Two of these run the length of a 10 t transfer cart and carry its deck, hatch and battery. Take the middle of the cart and the deck's underside as datum. The end skirts' inner faces are 3,087.3 apart. The beams' centre lines lie 400 either side of the middle. Deck plate and hatch meet above the beam, the plate ending on its centre line and the hatch 2 short of it, and each wants at least 45 of landing. The battery's tray, 485 kg in all, bolts up against the two beams 254 below the deck, with M12 screws at 150 and 450 either side of the middle. Cables run lengthways here, protected. They enter 1,100 towards the front, leave at 200 either side of the middle and at 1,450 towards the rear, all 52 below the deck, through grommets for 50 holes. Rain can reach those holes. Worst load: 10 t on the middle of the hatch, shared by both beams, with the wheels 2,180 apart. Yearly need: 120.

A closed box section answers both needs: it is stiff, and the cables run inside it. I have it welded from four 9.525 plates of S355, 3,087.3 long, to 101.6 x 254 outside. The height reaches from deck to tray without packing. The top plate is flat over the full 101.6 and has square edges, so deck and hatch get about 51 and 49 mm of landing. A hollow section of the same size would save the welding, but its corners are rounded by 19, which leaves a flat landing of only about 32 and 30 mm: 13 and 15 short of the 45. The side plates stand between the top and bottom plates. Their edges are bevelled, welded from outside along the whole length and ground flush, because other beams of the frame butt against the sides.

Each beam sees 49 kN x 2.18 m / 4 = 26.7 kN m. Its section modulus is about 390 cm³, so the stress is about 68 MPa.

The four cable holes of 50 go through both side walls, because the cables are drawn through the hole opposite. They lie well above mid-height, clear of the tray's screws. Four M12 threads in the bottom wall take the tray; each screw carries about 0.6 kN. Two 10 mm drains in the same wall, 700 either side of the middle, let out water that gets in at the cable holes.

The model, in OpenSCAD:

```openscad
// Long beam. Opposite each cable hole is another, through which the cables are drawn.
// The origin is the beam's own middle, 127 below the deck's underside, and x runs to the rear.
// DECK_Z, UNDER, BEAM_Z and DUCT_Z are heights above the floor.

$fn = 96;
eps = 0.01;

T6 = 6.35;
T13 = 12.7;
LENGTH = 3100;
DECK_Z = 530;
UNDER = DECK_Z - T13;
INNER_X = LENGTH / 2 - T6;
BEAM_H = 254;
LONG_W = 101.6;
THIN_WALL = 9.525;
BEAM_Z = UNDER - BEAM_H / 2;
DUCT_D = 50;  // cable ways through the beams
DUCT_Z = 465;
DUCT_IN = -1100;  // where cables enter a long beam,
DUCT_OUT = 200;   // leave it for the sides,
DUCT_REAR = 1450; // and for the antenna
LONG_DRAIN_X = 700;  // the beams under the hatch's seam are drained, so far from their middles
DRAIN_D = 10;

// Holes that go down from height z.
module holes(points, d, depth, z = 0) {
    for (p = points)
        translate([p[0], p[1], z - depth - eps])
            cylinder(d = d, h = depth + 2 * eps);
}

// Welded from four plates with square edges, so that the top is flat over its full width.
module box_section(w, wall, length, h = BEAM_H) {
    rotate([90, 0, 90])
        linear_extrude(length, center = true)
            difference() {
                square([w, h], center = true);
                square([w - 2 * wall, h - 2 * wall], center = true);
            }
}

DUCTS = [for (x = [DUCT_IN, -DUCT_OUT, DUCT_OUT, DUCT_REAR]) [x, DUCT_Z - BEAM_Z]];
TRAY_THREADS = [for (x = [-450, -150, 150, 450]) [x, 0]];
LONG_DRAINS = [[-LONG_DRAIN_X, 0], [LONG_DRAIN_X, 0]];
SIDE_FACE = [90, 0, 0];  // the -y face of a piece that lies along x

difference() {
    box_section(LONG_W, THIN_WALL, 2 * INNER_X);
    rotate(SIDE_FACE) holes(DUCTS, DUCT_D, LONG_W, LONG_W / 2);
    holes(TRAY_THREADS, 12, THIN_WALL, THIN_WALL - BEAM_H / 2);
    holes(LONG_DRAINS, DRAIN_D, THIN_WALL, THIN_WALL - BEAM_H / 2);
}
```
